This head sits on a toy astronaut's torso, turns freely by hand and carries a helmet that is pressed on once, to stay; 60,000 are needed a year. From the torso's flat top, a split stud 4.2 mm across rises on the axis, with sprung ribs for a 4.4 mm bore and barbs 5.3 mm across that hook at 8.2 mm and end at 10 mm. The range's figures put the crown 16.5 mm above the torso, where the helmet brings a peg for a 5.6 mm socket, 4 mm long, and leaves a space 19.6 mm across round the head.

Two things plug in on one axis, one from below and one from above, so I let the two holes meet. The lower bore narrows from a wide mouth to 4.4 mm and is 8 mm long. There it steps out to the 5.6 mm socket that comes down from the crown. The step is the ledge behind which the neck's barbs hook, with 0.2 mm to spare. They end at 10 mm and the helmet's peg at 12.5 mm, so the two never touch.

Outside, the head is 15.8 mm across with a well rounded crown, and leaves about 1.9 mm inside the helmet. Solid, it would sink badly. A ring-shaped hollow from below leaves an outer wall of about 1.6 mm and a similar one round the bore.

The step needs no slide: pins from both halves of a two-plate injection mould meet there. ABS is stiff enough, as the stud does the springing.

CAD program (CadQuery, mm):

```python
"""Head. From the neck up. The hole in its crown takes the helmet, and its floor the neck's barbs."""

import math
import cadquery as cq

NECK_TOP = 55.5
CROWN = 72
NECK_D = 4.4
NECK_LENGTH = 8
CROWN_D = 5.6

top = CROWN - NECK_TOP
bend_r = 4.6
lean = math.atan2(7.9 - 7.7, top)
run = bend_r * math.tan((math.pi / 2 - lean) / 2)  # from the sharp corner to each end of the bend

head = (
    cq.Workplane("XZ")
    .moveTo(0, 0)
    .lineTo(7.9, 0)
    .lineTo(7.7 + run * math.sin(lean), top - run * math.cos(lean))
    .tangentArcPoint((7.7 - run, top), relative=False)
    .lineTo(0, top)
    .close()
    .revolve(360, (0, 0, 0), (0, 1, 0))
)

pocket = (
    cq.Workplane("XZ")
    .polyline([(3.9, -1), (6.3, -1), (6.1, top - 3.6), (4.3, top - 2)])
    .close()
    .revolve(360, (0, 0, 0), (0, 1, 0))
)

bore = (
    cq.Workplane("XZ")
    .polyline([
        (0, -1),
        (NECK_D / 2 + 0.6, -1),
        (NECK_D / 2 + 0.1, 0.5),
        (NECK_D / 2, NECK_LENGTH),
        (CROWN_D / 2 - 0.08, NECK_LENGTH),
        (CROWN_D / 2, top),
        (CROWN_D / 2, top + 1),
        (0, top + 1),
    ])
    .close()
    .revolve(360, (0, 0, 0), (0, 1, 0))
)

result = head.cut(pocket).cut(bore)
```
